The forward camera of a quadcopter hangs in this mount from a floating deck. The pilot sets it from level to at least 35° up with a short 1.5 mm key from the side.

Datum: floor level, midway between the motors, y forward.

- Camera: 20 mm wide, 8.3 g. Its body reaches 7 mm behind the tilt axis, 5.6 mm above and 14 mm below, with its back edges rounded 2.5 mm. Tilt axis at y 79.3, z 35.6. Each side has an M2 thread there and another 9.6 mm away; with the camera level, that one is 9.0 mm below and 3.3 mm behind.
- Deck: underside at z 39.7, 2 mm thick, M2 nuts at (±12.5, 68.5), locating slot 15 × 3.5 mm at (0, 63). The camera stands in its opening, at least 21.2 mm wide from y 71.3 forward.
- Steadying rubbers at (±17.2, 91.2): 3.5 mm necks for a sheet at z 21.9 to 23.6.
- Frame plate at z 29.5 to 33, with an opening that starts at y 53.3, about 8 mm wide, widens evenly to 27 mm by y 60 and stays at least that wide up to y 89. The mount floats 1 mm within it.

Screw heads are 4.6 mm across. Crashes happen. 6,000 a year.

The camera is held by squeezing it from both sides, so the cheeks must bend a little and spring back. Nylon does this and takes knocks; it is injection moulded with a core between the cheeks.

The cheeks are 2 mm thick and lean 0.6° for release. At the tilt axis they stand 0.03 mm from the camera on each side, so the screws close them at once. Round the pivot hole runs an arc slot of 9.6 mm radius, whose ends stop the camera at 0 and 40°. The pivot screws sit above the frame plate. The lock screws stay below it throughout, so the key always has a way in.

A 3.6 mm bar bolts under the deck, with a tongue in its slot, and is cored from below. Ears 1.7 mm thick reach out to the two rubbers. A short apron hangs behind the camera.

The model, in build123d:

```python
"""Camera cradle."""

import math
from build123d import *

HIGH = (Align.CENTER, Align.CENTER, Align.MAX)
SIDES = (1, -1)
WHEELBASE = 142
CARRIER_Z, CARRIER_T = 39.7, 2
M2 = 2
M2_CLEAR = 2.2
NOSE_DAMPER = (17.2, 91.2)
NOSE_DAMPER_HOLE = 3.5
CARRIER_SLOT, CARRIER_SLOT_Y = (15, 3.5), 63
CRADLE_SCREW = (12.5, 68.5)
DRAFT = 0.7
TILT_AT = (79.3, 35.6)
TILT_RANGE = (0, 40)
CAMERA_W = 20
LOCK_R, LOCK_ANGLE = 9.6, 250  # the lock screws run in an arc about the pivot, where a key reaches them under the frame plate
CHEEK_T, CHEEK_LEAN, EAR_Z, EAR_T = 2, 0.6, 21.9, 1.7
BAR_TOP, BAR_T = CARRIER_Z, 3.6
BAR = [(6, 56.4, 1), (7.5, 60.5, 2), (15.4, 65, 2), (15.4, 71.5, 2), (11.6, 76.3, 0), (10.3, 76.3, 0), (10.3, 71.5, 0), (9, 69.2, 1)]
BAR_CORE, BAR_CORE_DEPTH = [(3.4, 59.8, 1), (5.8, 67.4, 1)], 1.6  # cored from below
CHEEK = [(70, BAR_TOP, 0), (70.1, BAR_TOP - BAR_T, 0), (71, BAR_TOP - BAR_T, 0), (72.4, 23.4, 3), (78, EAR_Z, 0), (89, EAR_Z, 0), (88.6, 35.5, 3), (86.5, BAR_TOP, 2)]  # (y, z, radius)
EAR = [(10.4, 84, 0), (12, 84, 0), (22.5, 90.7, 3.3), (16.4, 96.6, 3.3), (12, 89, 0), (10.4, 89, 0)]
APRON, APRON_H = [(5.5, 56.6, 0.8), (9, 68.6, 0.6), (7, 68.6, 0.6), (4, 58.7, 0.8)], 5.3  # wall round the room behind the camera


def both_sides(*places):
    return [(side * x, y) for x, y in places for side in SIDES]


def mirrored(half):
    """The corners of a whole outline from those of its right half."""
    return half + [(-x, y, r) for x, y, r in reversed(half) if x]


def outline(corners):
    """A face through corners (x, y, radius)."""
    points, arcs = [Vector(c[:2]) for c in corners], []
    for k, (point, corner) in enumerate(zip(points, corners)):
        back, on = (points[k - 1] - point).normalized(), (points[(k + 1) % len(points)] - point).normalized()
        half = math.acos(back.dot(on)) / 2
        reach = corner[2] / math.tan(half)
        arcs.append((point + back * reach, point + (back + on).normalized() * corner[2] * (1 / math.sin(half) - 1), point + on * reach))
    edges = []
    for arc, following in zip(arcs, arcs[1:] + arcs[:1]):
        if arc[0] != arc[2]:
            edges.append(Edge.make_three_point_arc(*arc))
        edges.append(Edge.make_line(arc[2], following[0]))
    face = Face(Wire(edges))
    return face if face.normal_at().Z > 0 else -face


def drafted(sketch, plane, length, angle=DRAFT):
    """A sketch extruded from a plane, narrowing by the angle as it goes."""
    with BuildPart() as prism:
        with BuildSketch(plane):
            add(sketch)
        extrude(amount=length)
        ends = prism.faces().filter_by(plane)
        draft([f for f in prism.faces() if f not in ends], plane, angle)
    return prism.part


def facing_down(z):
    """A level plane that looks down; its y runs backward, so an outline is first mirrored about x."""
    return Plane((0, 0, z), x_dir=(1, 0, 0), z_dir=(0, 0, -1))


def across(corners, x0, x1):
    """A side profile (y, z, radius), extruded from x0 to x1."""
    with BuildPart() as prism:
        with BuildSketch(Plane.YZ.offset(x0)):
            add(outline(corners))
        extrude(amount=x1 - x0)
    return prism.part


def lengthwise(corners):
    """A front profile (x, z), extruded along the whole craft."""
    with BuildPart() as prism:
        with BuildSketch(Plane.XZ):
            add(outline([(x, z, 0) for x, z in corners]))
        extrude(amount=WHEELBASE, both=True)
    return prism.part


def cheek_x(z):
    """The inner face of the cradle's cheek."""
    return CAMERA_W / 2 + 0.03 - (z - TILT_AT[1]) * math.tan(math.radians(CHEEK_LEAN))


def camera_screw_holes():
    """The pivot, and the arc whose ends limit the tilt, as a side profile."""
    with BuildSketch() as holes:
        with Locations(TILT_AT):
            Circle(M2_CLEAR / 2)
        play = math.degrees((M2_CLEAR - M2) / 2 / LOCK_R)
        SlotArc(Edge.make_circle(LOCK_R, Plane(TILT_AT), LOCK_ANGLE + TILT_RANGE[0] + play, LOCK_ANGLE + TILT_RANGE[1] - play), M2_CLEAR)
    return holes.sketch


with BuildPart() as cradle:
    add(across(CHEEK, 9, 13))
    add(lengthwise([(cheek_x(20), 20), (cheek_x(20) + CHEEK_T, 20), (cheek_x(40) + CHEEK_T, 40), (cheek_x(40), 40)]), mode=Mode.INTERSECT)
    with BuildSketch(Plane.XY.offset(EAR_Z)):
        add(outline(EAR))
        with Locations(NOSE_DAMPER):
            Circle(NOSE_DAMPER_HOLE / 2, mode=Mode.SUBTRACT)
    extrude(amount=EAR_T)
    with BuildSketch(Plane.YZ):
        add(camera_screw_holes())
    extrude(amount=15, mode=Mode.SUBTRACT)
    mirror(about=Plane.YZ)
    add(drafted(outline(mirrored(BAR)), Plane.XY.offset(BAR_TOP - BAR_T), BAR_T, 1))
    tongue = outline(mirrored([(CARRIER_SLOT[0] / 2 - 0.2, way * (CARRIER_SLOT[1] / 2 - 0.2), 1.1) for way in SIDES]))
    add(drafted(tongue, Plane((0, CARRIER_SLOT_Y, BAR_TOP)), CARRIER_T - 0.2, 1))  # locates the cradle in the deck's slot
    add(drafted(outline(mirrored(APRON)).mirror(Plane.XZ), facing_down(BAR_TOP - BAR_T), APRON_H, 1))
    add(drafted(outline(mirrored(BAR_CORE)), Plane.XY.offset(BAR_TOP - BAR_T), BAR_CORE_DEPTH, 1), mode=Mode.SUBTRACT)
    with Locations([(x, y, BAR_TOP) for x, y in both_sides(CRADLE_SCREW)]):
        Cylinder(M2_CLEAR / 2, BAR_T, align=HIGH, mode=Mode.SUBTRACT)

result = cradle.part
```
